A robot's wrist swings between the two cheeks of this piece; the wrist's axis is the datum. It bolts to a round neck, 152 mm across, 443 mm behind (84 mm bore, eight M6 threads on 97 mm, a 5 mm dowel at radius 58). The wrist body is 104 mm wide and 114 mm in diameter; its nose, 101 mm across, swings 115° each way. Seats 67 mm either side of the middle take a reducer (pilot 82 mm, twelve M4 on 91 mm) and a trunnion (pilot 70 mm, six M4 on 80 mm). A motor 60 mm square and 114 mm long lies across, 152.5 mm back, on a plate with four M5 screws, 40 by 80 mm apart; it slides 8 mm forward and 2 back. Leads enter through the neck. Thin covers keep dust out. On top, 292 mm back, a plate of 80 by 56 mm with four M4 screws carries the tool's air and signal sockets. The far cheek, which is the trunnion's, also holds a lead spool's cap (two M4), a lead's socket (one M4) and, 50 mm back, a 4 mm pin that finds the wrist's zero. The near one holds the leads' clip (one M6, 355 mm back). The load is 400 N, 215 mm ahead. Yearly need: 300.

A hollow, light piece with many openings suits a sand casting in A356 round one core. Bending is mild: even if one cheek took the whole load sideways, it would see 400 × 309/3,493 = 35 MPa at the crotch. At the wrist's axis the reducer's bore and two M4 threads leave 34 mm of the cheek's height: there it would be 400 × 215/958 = 90 MPa, if the reducer's steel case gave no help. A356 in its usual T6 temper yields at about 165 MPa. Threads and casting therefore set the walls. The cheeks are 13 mm thick, so the threads for reducer, trunnion and motor plate go right through. Top and bottom are 7 mm.

The gap is 108 mm wide and leaves the wrist 2 mm a side. At 115° the nose comes back to (50.5 + 62 sin 25°)/cos 25° = 85 mm at the fork's edge, so the crotch's face lies at 94, with room for a cover plate.

The near cheek has a window of 74 by 66 mm, which passes the motor and its 10 mm of travel. Two windows in the far cheek give access to the leads and to the root screws. The root is a 14 mm plate with a 5 mm spigot, which is milled and has 0.1 mm of play. A 70 mm bore through it passes the leads.

The model, in build123d:

```python
"""Fork. The origin is the wrist's centre, +x runs back to the neck and +z up; the near cheek, with the reducer, lies at -y.
The robot's axes are J1 to J6 from the floor up: J3 is the elbow's, J4 turns the neck and this fork, J5 is the wrist's, J6 turns the tool."""

import math
from functools import cache
from typing import NamedTuple
from build123d import *

FOREARM_LENGTH = 840  # above J3 to the wrist centre
DRAFT = 1.5  # degrees, on sand castings
STOCK = 2.5  # left on a casting's machined faces
LEAD = 0.8  # lead-in of seats and spigots
DRILL_POINT = 140
METRIC = {3: (0.5, 2.5, 3.4, 5.5, 2.5), 4: (0.7, 3.3, 4.5, 7, 3), 5: (0.8, 4.2, 5.5, 8.5, 4), 6: (1, 5, 6.6, 10, 5),
          8: (1.25, 6.8, 9, 13, 6), 10: (1.5, 8.5, 11, 16, 8), 12: (1.75, 10.2, 13.5, 18, 10), 16: (2, 14, 17.5, 24, 14)}
UP = (Align.CENTER, Align.CENTER, Align.MIN)


def above(z, x=0, y=0):
    return Plane((x, y, z), (1, 0, 0), (0, 0, 1))


def near(y, x=0, z=0):
    return Plane((x, y, z), (1, 0, 0), (0, -1, 0))


def far(y, x=0, z=0):
    return Plane((x, y, z), (1, 0, 0), (0, 1, 0))


def ahead(x, y=0, z=0):
    return Plane((x, y, z), (0, -1, 0), (-1, 0, 0))


def behind(x, y=0, z=0):
    return Plane((x, y, z), (0, 1, 0), (1, 0, 0))


def polar(r, degrees):
    return r * math.cos(math.radians(degrees)), r * math.sin(math.radians(degrees))


def circle_of(across, count, start=0):
    return [polar(across / 2, start + 360 * k / count) for k in range(count)]


def corners(x, y, middle=(0, 0)):
    return [(middle[0] + i * x, middle[1] + j * y) for i, j in ((1, 1), (-1, 1), (-1, -1), (1, -1))]


def both_sides(half):
    """A half outline (x, y) and its mirror image across the x axis."""
    return [*half, *((x, -y) for x, y in reversed(half) if y)]


class Holes(NamedTuple):
    """A pattern of holes that go into a face. kind: drilled, blind, tapped (blind), tapped through, reamed, seat (H7, with a lead-in) or sunk (flat floor)."""
    face: Plane
    spots: list
    d: float
    depth: float
    kind: str = "drilled"
    fine: float = 0  # the pitch of a fine thread

    @property
    def pitch(self):
        return self.fine or METRIC[self.d][0]

    @property
    def drill(self):
        if self.kind.startswith("tapped"):
            return self.d - self.fine if self.fine else METRIC[self.d][1]
        return self.d - (0.2 if self.d < 13 else 0.5) * (self.kind == "reamed")

    @property
    def drilled(self):
        """Depth of the drill's full diameter."""
        return self.depth + (2 * self.pitch if self.kind == "tapped" else self.kind == "reamed")

    def places(self, lift=0):
        return [self.face.location * Pos(x, y, lift) for x, y in self.spots]

    def section(self):
        r, core, point = self.d / 2, self.drill / 2, self.drill / 2 / math.tan(math.radians(DRILL_POINT / 2))
        mouth = [(0, 0), (r + LEAD, 0), (r, -LEAD)] if self.kind == "seat" else [(0, 0), (r, 0)]
        blind = [(core, -self.depth), (core, -self.drilled), (0, -self.drilled - point)]
        floor = blind if self.kind in ("tapped", "reamed") else blind[2:] if self.kind == "blind" else [(0, -self.depth)]
        return mouth + [(r, -self.depth)] + floor

    def threads(self):
        return [{"male": False, "d": self.d, "pitch": self.pitch, "from": list(a.position), "to": list(b.position)}
                for a, b in zip(self.places(), self.places(-self.depth))]


def clearance(face, spots, m, depth):
    return Holes(face, spots, METRIC[m][2], depth)


def seat(face, d, depth):
    return Holes(face, [(0, 0)], d, depth, "seat")


def sunk(face, d, depth, spots=((0, 0),)):
    return Holes(face, list(spots), d, depth, "sunk")


def outline(points, plane=Plane.XY, radius=0):
    """A polygon on a plane, its corners rounded."""
    face = Face(Wire.make_polygon(points))
    face = face if face.normal_at().Z > 0 else -face
    return plane * (face.fillet_2d(radius, face.vertices()) if radius else face)


def half_section(points, plane=Plane.XY):
    """Points (radius, height) beside the plane's normal, to be revolved."""
    return plane * outline(points, Plane.XZ)


def axis_of(plane):
    return Axis(plane.origin, plane.z_dir)


def turned(points, plane=Plane.XY):
    return Solid.revolve(half_section(points, plane), 360, axis_of(plane))


def cutters(*patterns):
    """The solids that these hole patterns take away."""
    return [tool.moved(place) for holes in patterns for tool in [turned(holes.section())] for place in holes.places()]


class Reducer(NamedTuple):
    name: str
    ratio: float
    flange: tuple  # diameter, thickness
    bolts: tuple  # circle, count, screw, first angle
    pilot: tuple  # diameter and length of the case below the flange
    nose: tuple  # diameter and height of the case above the seat
    output: tuple  # diameter and height of the output's face
    carrier: tuple  # the output inside the case: across, from, to
    taps: tuple  # spots, screw, depth of the output's threads
    dowel: tuple  # spot, diameter
    bore: float  # room for the input
    grams: tuple  # case, output, input

    @property
    def spots(self):
        return circle_of(self.bolts[0], self.bolts[1], self.bolts[3])


J5_GEAR = Reducer("strain wave reducer, sealed, flat unit 25 with input shaft, 80 to 1, 47 N m", 80, (99, 5), (91, 12, 4, 15), (82, 20), (82, 5), (68, -24), (68, -12, -2),
                  (circle_of(46, 8, 22.5), 6, 12), (polar(28, 0), 4), 15, (530, 510, 120))  # mounted through the cheek, its output looks down
ZERO_PINS = (6, 4)  # J1 to J3, and the wrist: at zero a pin passes two reamed holes, or at J4 and J6 a two-pin gauge enters them
CLIP_BAND = 1
CLIP_LINER = 1.8


class Clip(NamedTuple):
    bundle: float
    screw: float  # lies this far beside the bundle

    @property
    def high(self):
        return self.bundle / 2 + CLIP_LINER + CLIP_BAND


LEAD_CLIP = Clip(15, 18)
ELBOW_FRONT = -140
SNOUT = [(ELBOW_FRONT + 11, 83.5), (-211, 78)]
BELT_PITCH = 5
J5_TEETH = (24, 24, 85)


def pitch_radius(teeth):
    return teeth * BELT_PITCH / (2 * math.pi)


def belt_span(driven, driver, belt):
    """Distance between the axes of two pulleys under a taut belt."""
    r1, r2, span = pitch_radius(driven), pitch_radius(driver), belt * BELT_PITCH / 3
    for _ in range(20):
        lean = math.asin((r1 - r2) / span)
        span = (belt * BELT_PITCH - r1 * (math.pi + 2 * lean) - r2 * (math.pi - 2 * lean)) / (2 * math.cos(lean))
    return span


NECK_REAR, NECK_LENGTH = SNOUT[1][0] - 1, 185
NECK_BAND = 20  # its rear end is turned true with the reducer's seat, and is gripped while the fork's seat is bored
NECK_LINE = [(78, NECK_BAND), (71, 58), (67, 100), (69.5, 140), (76, NECK_LENGTH)]  # radius and z: two arcs
NECK_BORES = (60, 84)  # rear, front
FORK_BOLTS = circle_of(97, 8, 22.5)
FORK_DOWEL = polar(58, 90)
FORK_LENGTH = FOREARM_LENGTH + NECK_REAR - NECK_LENGTH
FORK_HIGH, FORK_ROOT, FORK_SWELL = 62, 74, (280, 340)  # half heights, and where one grows into the other
FORK_RING, FORK_CONE = 18, (345, 118)  # length of the round root; x and radius of the cone that leads into it
FORK_SEAT_END = FORK_LENGTH - FORK_RING - 0.5  # of the covers' seats
FORK_SIDE, FORK_GAP = 67, 54  # the cheeks' outer and inner faces
FORK_WALL, FORK_END = 7, 14
CROTCH, CROTCH_OPENING = 94, (101, 28)  # its face; the opening's square and corner radius
FORK_SPIGOT, FORK_PLAY, FORK_BORE = 5, 0.1, 70  # the spigot is milled, and has more play than a turned one
COVER_M4 = [(-56, 0), *((x, way * z) for x, z in ((0, 56), (122, 56), (283, 57), (368, 62)) for way in (1, -1))]
COVER_M5 = [(x, z) for x in (42, 94) for z in (50, -50)]
OUTLET = (292, 80, 56, 68)  # plate on top: its middle, long, wide, height of its seat
J5_MOTOR_X = belt_span(*J5_TEETH)
MOTOR_WINDOW = (J5_MOTOR_X - 3, 74, 66)  # middle, long, high
FAR_WINDOWS = (184, 142, 66), (328, 96, 76)  # for the wrist's plugs; for its clip, and a ratchet on the root's screws
FORK_CLIP = 355  # on the near wall: J4's twist ends here
COUPLER, COUPLER_TAB = (20, 30, 8), (6, 18, 4)  # flying socket on the J6 motor's lead: across, long, its boot; its tab: under and beside its axis, thick
COUPLER_SPOT = (156, -21)  # x of its thread, and z
MOTOR_PLATE_BOLTS = (20, 40)
TRUNNION = (92, 4, 70, 52, 80)  # flange across and thick, pilot, bore, screw circle
J5_FACE = near(-FORK_SIDE)
J5_PILOT = seat(J5_FACE, J5_GEAR.pilot[0], FORK_SIDE - FORK_GAP)
J5_CASE_TAPS = Holes(J5_FACE, J5_GEAR.spots, J5_GEAR.bolts[2], FORK_SIDE - FORK_GAP, "tapped through")
TRUNNION_SEAT = seat(far(FORK_SIDE), TRUNNION[2], FORK_SIDE - FORK_GAP)
TRUNNION_TAPS = Holes(far(FORK_SIDE), circle_of(TRUNNION[4], 6, 30), 4, FORK_SIDE - FORK_GAP, "tapped through")
COVER_TAPS = [Holes(face, spots, m, 9.5, "tapped") for face in (near(-FORK_SIDE), far(FORK_SIDE)) for spots, m in ((COVER_M4, 4), (COVER_M5, 5))]
MOTOR_PLATE_TAPS = Holes(near(-FORK_SIDE, J5_MOTOR_X), corners(*MOTOR_PLATE_BOLTS), 5, FORK_SIDE - FORK_GAP, "tapped through")
FORK_CLIP_TAP = Holes(near(-FORK_SIDE, FORK_CLIP, -LEAD_CLIP.screw), [(0, 0)], 6, FORK_SIDE - FORK_GAP, "tapped through")
COUPLER_TAP = Holes(far(FORK_SIDE, COUPLER_SPOT[0] - COUPLER[1] / 2, COUPLER_SPOT[1] - COUPLER_TAB[1]), [(0, 0)], 4, 9.5, "tapped")
SPOOL_CAP_TAPS = Holes(far(FORK_SIDE), both_sides([(54, 13)]), 4, 9.5, "tapped")
FORK_ZERO = Holes(far(FORK_SIDE), [(50, 0)], ZERO_PINS[1], FORK_SIDE - FORK_GAP + 0.5, "reamed")
ZERO_PLUG = (5, 5)  # a set screw shuts that hole, which leads from under the far cover into the open; the pin passes its thread
ZERO_PLUG_TAP = Holes(FORK_ZERO.face, FORK_ZERO.spots, ZERO_PLUG[0], ZERO_PLUG[1] + 1.5, "tapped")
FORK_SPOTFACE = sunk(ahead(FORK_LENGTH - FORK_END - STOCK), 110, STOCK)
FORK_WAY = sunk(behind(FORK_LENGTH + FORK_SPIGOT), FORK_BORE, FORK_SPIGOT + FORK_END + 4)
FORK_HOLES = clearance(behind(FORK_LENGTH), FORK_BOLTS, 6, FORK_END)
FORK_DOWEL_HOLE = Holes(behind(FORK_LENGTH), [FORK_DOWEL], 5, 9, "reamed")
CROTCH_TAPS = Holes(ahead(CROTCH), corners(46, 53), 4, 9, "tapped")
OUTLET_FACE = above(OUTLET[3], OUTLET[0])
OUTLET_SEAT = corners(OUTLET[1] / 2 + 3, OUTLET[2] / 2 + 3), 10  # milled; its corners' radius
OUTLET_TAPS = Holes(OUTLET_FACE, corners(OUTLET[1] / 2 - 6, OUTLET[2] / 2 - 6), 4, 7.5, "tapped")
OUTLET_WAYS = sunk(OUTLET_FACE, 26, 16, [(-13, 0), (17, 0)])


def at_level(shape, axis, level):
    """The edges that lie wholly at that coordinate."""
    k = [Axis.X, Axis.Y, Axis.Z].index(axis)
    return [e for e in shape.edges() if all(abs(tuple(e @ t)[k] - level) < 0.01 for t in (0, 0.3, 0.7, 1))]


def tapered(face, way, angle=DRAFT, edge=0):
    """A face drawn out by the vector way, its walls leaning in by the angle, its far edge rounded."""
    way = Vector(way)
    body = Solid.extrude(face, way)
    walls = [f for f in body.faces() if abs(f.normal_at().dot(way.normalized())) < 0.5]
    body = body.draft(walls, Plane(face.center(), z_dir=way), angle)
    return body.fillet(edge, body.faces().sort_by(Axis((0, 0, 0), way))[-1].edges()) if edge else body


def fork_outline(inset, plane):
    """Side view of the fork and its covers."""
    low, high = FORK_HIGH - inset, FORK_ROOT - inset
    with BuildSketch(plane) as side:
        with BuildLine():
            Polyline((0, low), (FORK_SWELL[0], low), (FORK_SWELL[1], high), (FORK_LENGTH, high), (FORK_LENGTH, -high), (FORK_SWELL[1], -high),
                     (FORK_SWELL[0], -low), (0, -low))
            ThreePointArc((0, -low), (-low, 0), (0, low))
        make_face()
        fillet(side.vertices().filter_by(lambda v: FORK_SWELL[0] - 1 < v.X < FORK_SWELL[1] + 1), 150)
    return side.sketch


def fork_cone(inset, end=FORK_LENGTH - FORK_RING):
    """What leads the square fork into its round root."""
    x, r = FORK_CONE
    root = NECK_LINE[-1][0] + (r - NECK_LINE[-1][0]) * (FORK_LENGTH - FORK_RING - end) / (FORK_LENGTH - FORK_RING - x)
    return turned([(0, -2 * FORK_HIGH), (r + 10, -2 * FORK_HIGH), (r + 10, x - 20), (r - inset, x), (root - inset, end), (0, end)], behind(0))


@cache
def fork_skin(side=FORK_SIDE):
    x, long, wide, high = OUTLET
    with BuildPart() as fork:
        extrude(fork_outline(0, Plane.XZ), side, both=True)
        add(fork_cone(0), mode=Mode.INTERSECT)
        revolve(half_section([(0, 0), (NECK_LINE[-1][0], 0), (NECK_LINE[-1][0], -FORK_RING), (FORK_HIGH, -FORK_RING - 2), (0, -FORK_RING - 2)],
                             behind(FORK_LENGTH)), Axis.X)
        add(tapered(outline(corners(long / 2 + 2, wide / 2 + 2, (x, 0)), above(FORK_HIGH - 1), 8), (0, 0, high - FORK_HIGH + 3), 5))
    return fork.part


@cache
def fork_room():
    """The hollow and its openings at both ends."""
    square, corner = CROTCH_OPENING
    with BuildPart() as room:
        extrude(fork_outline(FORK_WALL, Plane.XZ), FORK_GAP, both=True)
        fillet(at_level(room.part, Axis.Y, FORK_GAP) + at_level(room.part, Axis.Y, -FORK_GAP), 8)
        add(fork_cone(FORK_WALL + 7, FORK_LENGTH - FORK_END - STOCK), mode=Mode.INTERSECT)
        split(bisect_by=behind(CROTCH + FORK_END))
        extrude(outline(corners(OUTLET[1] / 2 + 2, OUTLET[2] / 2 + 2), OUTLET_FACE.offset(-13), 8), 20, mode=Mode.SUBTRACT)
        extrude(outline(corners(square / 2, square / 2), behind(CROTCH - 1), corner), FORK_END + 2)
        with Locations(behind(FORK_LENGTH - 2 * FORK_END)):
            Cylinder(FORK_BORE / 2 - STOCK, 2 * FORK_END + 30, align=UP)
    return room.part


def fork_gap():
    """The gap between the cheeks."""
    return Solid.extrude(outline(corners(FORK_HIGH + 20, FORK_GAP), above(-FORK_ROOT, CROTCH - FORK_HIGH - 20), 0), (0, 0, 2 * FORK_ROOT))


def fork_windows():
    """Side openings: for the J5 motor in the near wall, for the wiring in the far one."""
    return [outline(corners(long / 2, high / 2), face(way * FORK_SIDE, x), 10)
            for face, way, (x, long, high) in ((near, -1, MOTOR_WINDOW), *((far, 1, window) for window in FAR_WINDOWS))]


r = (NECK_BORES[1] - FORK_PLAY) / 2
with BuildPart() as fork:
    add(fork_skin())
    revolve(half_section([(0, 0), (r, 0), (r, FORK_SPIGOT - LEAD), (r - LEAD, FORK_SPIGOT), (0, FORK_SPIGOT)], behind(FORK_LENGTH)), Axis.X)
    add([fork_room(), fork_gap()], mode=Mode.SUBTRACT)
    extrude(outline(OUTLET_SEAT[0], OUTLET_FACE, OUTLET_SEAT[1]), FORK_ROOT - OUTLET[3], mode=Mode.SUBTRACT)
    with Locations(near(-FORK_SIDE, FORK_SEAT_END), far(FORK_SIDE, FORK_SEAT_END)):
        Box(FORK_RING, 2 * FORK_ROOT, FORK_RING, align=(Align.MAX, Align.CENTER, Align.MIN), mode=Mode.SUBTRACT)
    for window in fork_windows():
        extrude(window, -(FORK_SIDE - FORK_GAP + 1), mode=Mode.SUBTRACT)
    add(cutters(J5_PILOT, TRUNNION_SEAT, OUTLET_WAYS, FORK_WAY), mode=Mode.SUBTRACT)
    add(cutters(FORK_SPOTFACE), mode=Mode.SUBTRACT)
    add(cutters(J5_CASE_TAPS, TRUNNION_TAPS, *COVER_TAPS, MOTOR_PLATE_TAPS, FORK_HOLES, FORK_DOWEL_HOLE, CROTCH_TAPS, OUTLET_TAPS, FORK_CLIP_TAP,
                COUPLER_TAP, SPOOL_CAP_TAPS, FORK_ZERO), mode=Mode.SUBTRACT)
    add(cutters(ZERO_PLUG_TAP), mode=Mode.SUBTRACT)

result = fork.part
```
